- The upright pin about which one steered wheel of a heavy cart turns, up to 45° one way and 35° the other, slowly and often at rest.
- Datum: the wheel axis. The wheel's knuckle has a 60 mm bore from 46 below to 46 above; the pin turns with it.
- An M12 set screw in the knuckle, 30 above the axis, presses on the pin.
- Bronze bushes of 60 bore hold the pin in the axle: one from 80 to 120 below, the other with its seat from 65 to 102 above.
- The wheel bears 78.5 kN, and 114 kN at crane set-down, 165 mm out from the pin. A separate thrust face carries the weight; the pin takes the tilting moment.
- Steering rods push on an arm welded under the knuckle, 61 below the axis. With 78.5 kN on a wheel at rest they push one of the two knuckles sideways with up to 92 kN, near the 35° lock. The pin takes this too. If the other wheel is blocked near this one's 45° lock, the push rod's peak of 69 kN and the tie rod's 127 kN make it 196 kN; the pin must not stay bent.
- Both bushes are greased through the pin, from M10 x 1 nipples.
- Dusty floor, 120 a year.

Tilting and steering set the size. Crane set-down gives 114 kN x 165 mm = 18.8 kNm, held by two bushes about 183 mm apart, so each pushes sideways with 103 kN. Steering at rest near the 35° lock is worse for the lower bush: it gets 71 kN from tilting under 78.5 kN and 72 kN from the steering arm, 35° apart, which add up to 136 kN. Between the lower bush's middle and the knuckle the lever is 54 mm. That makes 7.3 kNm, or about 350 MPa in a 60 mm pin. With the other wheel blocked near the 45° lock, the lower bush gets 154 kN from the steering arm, 47° from the 71 kN of tilting: 209 kN in all, which makes 11.3 kNm, or about 530 MPa. Quenched and tempered 42CrMo4 carries it, as it yields at 650 MPa in this thickness.

The pin is a plain cylinder, 225 mm long, so it passes through bushes and knuckle from one side. It is turned, induction hardened for wear against bronze, and ground to 59.94 for running play.

A groove 15 wide and 3 deep runs right round it at the set screw. The pin can go in at any angle, the screw also holds it endways, and any burr stays below the ground surface. Each end has a nipple thread and a cross hole 22 mm in, which opens inside its bush.

CAD program (build123d, mm):

```python
"""Kingpin. z points up from the middle of its length, which lies 7.5 below the wheel axis."""

import math
from build123d import *

WHEEL_R = 250
GREASE_HOLE = 5
RUNNING_FIT = 0.06
KINGPIN_D = 60
KINGPIN_FLANGE_T = 2
KINGPIN_GREASE = 22
KNUCKLE_H = 92
LOCK_Z, LOCK_GROOVE_D, LOCK_GROOVE_W, LOCK_GROOVE_R = 30, 54, 15, 1.5
THRUST_WASHER_T = 7.5
THRUST_COLLAR_T = 10
THRUST_LAND = 1.5
THRUST_SINK = 2
THRUST_H = THRUST_WASHER_T + THRUST_LAND + THRUST_COLLAR_T - THRUST_SINK
ARM_T = 30
ARM_PLAY = 2
ARM_TOP = WHEEL_R - KNUCKLE_H / 2
AXLE_T = 40
AXLE_FLOOR, AXLE_ROOF = ARM_TOP - ARM_T - ARM_PLAY, WHEEL_R + KNUCKLE_H / 2 + THRUST_H
AXLE_GAP = AXLE_ROOF - AXLE_FLOOR
KINGPIN_Z = (AXLE_FLOOR + AXLE_ROOF) / 2
KINGPIN_LENGTH, LOCK_GROOVE_Z = AXLE_GAP + 2 * (AXLE_T + KINGPIN_FLANGE_T), WHEEL_R + LOCK_Z - KINGPIN_Z
UP = (Align.CENTER, Align.CENTER, Align.MIN)
CUT = Mode.SUBTRACT


def grease_way(face, cross_z, d):
    """A nipple's thread in the end face at that z, and the way from it to a cross hole in a journal of that diameter."""
    end = math.copysign(1, face - cross_z)
    with BuildPart() as way:
        with Locations(Plane(origin=(0, 0, face), z_dir=(0, 0, -end))):
            Cylinder(5, 12, align=UP)
            Cylinder(4.5, abs(face - cross_z) + 4, align=UP)
        with Locations(Plane(origin=(0, 0, cross_z), z_dir=(1, 0, 0))):
            Cylinder(GREASE_HOLE / 2, d / 2 + 1, align=UP)
    return way.part


d, half = KINGPIN_D - RUNNING_FIT, KINGPIN_LENGTH / 2
with BuildPart() as piece:
    Cylinder(d / 2, KINGPIN_LENGTH)
    chamfer(piece.edges().filter_by(GeomType.CIRCLE), 2)
    add([grease_way(end * half, end * (half - KINGPIN_GREASE), d) for end in (-1, 1)], mode=CUT)
    with BuildSketch(Plane.XZ):
        with Locations((LOCK_GROOVE_D / 2, LOCK_GROOVE_Z)):
            RectangleRounded(10, LOCK_GROOVE_W, LOCK_GROOVE_R, align=(Align.MIN, Align.CENTER))
    revolve(axis=Axis.Z, mode=CUT)

result = piece.part
```
